Please design the small gear that rolls a bionic hand. It sits on a servo's aluminium horn, whose top face is the datum. The horn is 21 mm across and 2 mm thick, with four 3.2 mm holes on a 14 mm circle. The servo's shaft has an M3 thread that starts 1.2 mm below the datum and is 5.3 mm deep.

The wheel it drives has 18 teeth, module 1.25, pressure angle 25 degrees, at a centre distance of 19.4 mm. Its teeth run from 2.9 to 13.9 mm above the datum. There a flange of 18 mm radius begins, which overlaps your gear. The pair should have about 0.4 mm of backlash, as the wheel is printed.

The servo stalls at 1 N m and works steadily at a third of that, back and forth. It gets warm. Ten a year.

Centre distance and module leave 2 × 19.4 / 1.25 - 18 = 13 teeth. At a pressure angle of 25 degrees, undercutting starts below about 11 teeth, so 13 keep full roots, which I round fully.

The gear stands on a 2 mm disc and is 11 mm wide. It ends at 13 mm, 0.9 mm short of the wheel's flange, and meshes over 10.1 mm. Stall puts 1,000 / 8.1 = 123 N on a tooth, roughly 40 MPa at its root. Steady work gives a third of that.

Four 3 mm pegs in the horn's holes carry the torque, so the central screw only clamps. Its countersunk head lies 4.8 mm below the gear's top, and an M3 × 14 reaches 4.6 mm of thread.

I sinter it in PA12, because pegs and fine teeth then have no layers to split, and the servo's warmth does no harm.

The part in OpenSCAD (millimetres):

```openscad
/*
Wrist pinion. It is pegged on the servo's horn, and held by the horn's screw.

z = 0 is the underside of the servo's ears; the horn's top face, the datum, lies at z = 16.6, and the gear stands up from it.
*/

$fn = 96;
EPS = 0.01;

PLAY = 0.3;  // room round the screw's head, and the chamfer on the pegs
BACKLASH = 0.4;  // of each pair of printed gears
HORN_SCREW_D = 3;
HORN_SCREW_LENGTH = 14;
HORN_SCREW_HEAD_D = 2.24 * HORN_SCREW_D;  // ISO10642
SERVO_LENGTH = 40.4;  // standard size
SERVO_UP = 10;
SERVO_AXIS = 10.1;
SERVO_BOSS_H = 1.6;
SERVO_SPLINE_H = 3.8;
HORN_D = 21;
HORN_T = 2;
HORN_PCD = 14;
HORN_CAP = 1.2;
PEG_D = 3;  // four pegs in the horn's holes carry the torque
HORN_ANGLES = [0:90:270];
HORN_SEAT = 24.8;  // z of the top of the screw's sunk head
ROLL_Y = -6;
ROLL_Z = -7;
MODULE = 1.25;
PRESSURE_ANGLE = 25;
GEAR_TEETH = 18;
PINION_TEETH = 13;
GEAR_W = 11;
PINION_BASE_T = 2;
FLANK_STEPS = 12;
ROOT_STEPS = 24;

SERVO_SHIFT = SERVO_LENGTH / 2 - SERVO_AXIS;
HORN_TOP = SERVO_UP + SERVO_BOSS_H + SERVO_SPLINE_H + HORN_CAP;
GEAR_CENTRES = MODULE * (GEAR_TEETH + PINION_TEETH) / 2;
PINION_Z = ROLL_Z - sqrt(pow(GEAR_CENTRES, 2) - pow(SERVO_SHIFT - ROLL_Y, 2));
MESH_ANGLE = atan2(ROLL_Z - PINION_Z, SERVO_SHIFT - ROLL_Y);

function polar(r, angle) = r * [cos(angle), sin(angle)];

function degrees(a) = a * 180 / PI;

function involute(a) = degrees(tan(a)) - a;


// A clearance hole under the seat, countersunk where the head is, and room for the head above it.
module screw_hole(d, head_d, depth, head_room) {
    r = d / 2 + 0.15;
    head = head_d / 2;
    rotate_extrude()
        polygon([
            [0, -depth], [r, -depth], [r, r - head], [head, 0],
            [head + PLAY, 0], [head + PLAY, head_room], [0, head_room]
        ]);
}


// They stand down from z = 0 into the horn's holes.
module horn_pegs(length = HORN_T) {
    for (angle = HORN_ANGLES)
        translate(polar(HORN_PCD / 2, angle))
            rotate_extrude()
                polygon([
                    [0, EPS], [PEG_D / 2, EPS], [PEG_D / 2, PLAY - length],
                    [PEG_D / 2 - PLAY, -length], [0, -length]
                ]);
}


// Involute teeth with fully rounded roots, one of them at the angle turn.
module gear_outline(teeth, turn = 0) {
    pitch = MODULE * teeth / 2;
    base = pitch * cos(PRESSURE_ANGLE);
    tip = pitch + MODULE;
    foot = pitch - 1.25 * MODULE;
    start = max(base, foot + 0.4 * MODULE);
    thick = MODULE * PI / 2 - BACKLASH / 2;
    function half(r) = degrees(thick / (2 * pitch)) + involute(PRESSURE_ANGLE) - involute(acos(min(base / r, 1)));
    radii = [for (i = [0:FLANK_STEPS]) start + (tip - start) * i / FLANK_STEPS];

    // the root's arc, through the feet of two flanks and the middle of the gap
    gap = 360 / teeth;
    side = gap / 2 - half(start);
    chord = start * sin(side);
    rise = start * cos(side) - foot;
    root_r = (chord * chord + rise * rise) / (2 * rise);
    sweep = atan2(chord, root_r - rise);

    polygon([
        for (k = [0:teeth - 1])
            let (at = turn + gap * k, mid = at + gap / 2)
                each concat(
                    [for (r = radii) polar(r, at - half(r))],
                    [polar(tip, at)],
                    [for (i = [FLANK_STEPS:-1:0]) polar(radii[i], at + half(radii[i]))],
                    [for (i = [1:ROOT_STEPS - 1])
                        polar(foot + root_r, mid) + polar(root_r, mid + 180 + sweep * (1 - 2 * i / ROOT_STEPS))]
                )
    ]);
}


low = HORN_TOP + PINION_BASE_T;

difference() {
    union() {
        translate([0, 0, HORN_TOP])
            cylinder(d = HORN_D, h = PINION_BASE_T);
        translate([0, 0, low - EPS])
            linear_extrude(GEAR_W + EPS)
                gear_outline(PINION_TEETH, MESH_ANGLE);
        translate([0, 0, HORN_TOP])
            horn_pegs();
    }
    translate([0, 0, HORN_SEAT])
        screw_hole(HORN_SCREW_D, HORN_SCREW_HEAD_D, HORN_SCREW_LENGTH, head_room = GEAR_W);
}
```
